- Job: a rocker that shares one side's rear load between a drive wheel and a castor. It rocks 3.5° each way under a flat plate.
- Datum: the pivot axis, level and across the robot. The plate's underside is 45 mm above it.
- Pivot: shoulder screw, M8 thread 13 long.
- Wheel: 16 mm axle with a flat, 100 ahead, 25 up.
- Castor: M10 x 15 stem, seat 56 behind, 20 up. Its wheel may touch the floor 72 behind.
- A gas spring presses on a hardened 6 x 16 pin, 69 behind, which stands on the castor's head.
- Rubber pads 12 across and 6 high, 66 ahead and 34 behind, meet the plate at the ends of travel.
- Room across: 24 mm between pivot block and tyre.
- Worst load: 330 N at the castor.
- 200 a year, indoors.

All the work lies in one plane, so the arm is a 20 mm thick profile milled on its side. Pivot thread and axle bore are cut in the same set-up, which keeps them parallel. The 20 mm fits the 24 mm room, and one shape serves both sides of the robot.

The back slopes away from the pivot in both directions, so that each pad meets the plate squarely at 3.5°. Over the axle the back rises until only 1.5 mm remains to the plate at full travel. At the pads' level the 16 mm bore would break through the top; this way 4.5 mm of metal stays above it.

Two M6 set screws from the front end clamp the axle's flat.

The thin tail is checked 30 mm behind the pivot, where it is 17 mm deep: 330 N x 42 mm / (20 x 17² / 6) = 14 MPa. Stiffness and threads set the size, not strength.

The part in CadQuery (millimetres):

```python
"""Swing arm."""

import math
import cadquery as cq

WHEEL_D = 170
PAN_Z = 105
REAR_CASTOR_X = -156
CASTOR_H = 80
CASTOR_STEM = (10, 15)
PIVOT_X = -100
PIVOT_Z = 60
SWING_W = 20
SWING_TRAVEL = 3.5
GAS_X = -168
STRIKER, STRIKER_X = (6, 16), GAS_X - 1  # a hardened pin in the tail, standing on the castor's head, takes the rod's tip
STOP_PAD = (12, 6)
SWING_CLEAR = 1.5
AXLE_D = 16
PIVOT_BOSS = 13


def sin(degrees):
    return math.sin(math.radians(degrees))


def cos(degrees):
    return math.cos(math.radians(degrees))


PAN_OVER_PIVOT = PAN_Z - PIVOT_Z
AXLE_AT = (-PIVOT_X, WHEEL_D / 2 - PIVOT_Z)
TAIL_AT, SWING_END = (REAR_CASTOR_X - PIVOT_X, CASTOR_H - PIVOT_Z), 20
AXLE_SCREWS = [(-4.5, 0), (4.5, 0)]


def landing(x, gap=STOP_PAD[1]):
    """A point on the swing arm's back that is that far under the pan at the end of its travel."""
    return (x, (PAN_OVER_PIVOT - gap - abs(x) * sin(SWING_TRAVEL)) / cos(SWING_TRAVEL))


STRIKER_AT = (STRIKER_X - PIVOT_X, 0)

# corners (x, z), or (x, z, radius) where they are rounded
(x, z), (tail, seat) = AXLE_AT, TAIL_AT
under = [(tail - SWING_END, seat), (tail + 32, seat, 8), (-11, -PIVOT_BOSS - 2, 11), (x - 16, z - 14, 15), (x + SWING_END, z - 14, 4)]
back = [landing(x + SWING_END, SWING_CLEAR), (*landing(x - 10, SWING_CLEAR), 8), (*landing(x - 21), 8), landing(0), landing(tail - SWING_END)]

arm = (
    cq.Workplane("XZ", origin=(0, SWING_W / 2, 0))
    .polyline([corner[:2] for corner in under + back])
    .close()
    .extrude(SWING_W)
)
for corner in under + back:
    if len(corner) > 2:
        arm = arm.edges(cq.selectors.NearestToPointSelector((corner[0], 0, corner[1]))).fillet(corner[2])

# pivot and axle
arm = arm.faces("<Y").workplane(origin=(0, 0, 0)).hole(8)
arm = arm.faces("<Y").workplane(origin=(0, 0, 0)).pushPoints([AXLE_AT]).hole(AXLE_D)
arm = arm.faces(">X").workplane(origin=(x + SWING_END, 0, z)).pushPoints(AXLE_SCREWS).hole(6, SWING_END)

# castor stem and striker, from the tail's underside
underside = cq.Workplane("XY", origin=(0, 0, seat))
arm = arm.cut(underside.moveTo(tail, 0).circle(CASTOR_STEM[0] / 2).extrude(PAN_OVER_PIVOT - seat))
arm = arm.cut(underside.moveTo(*STRIKER_AT).circle(STRIKER[0] / 2).extrude(STRIKER[1]))

result = arm
```
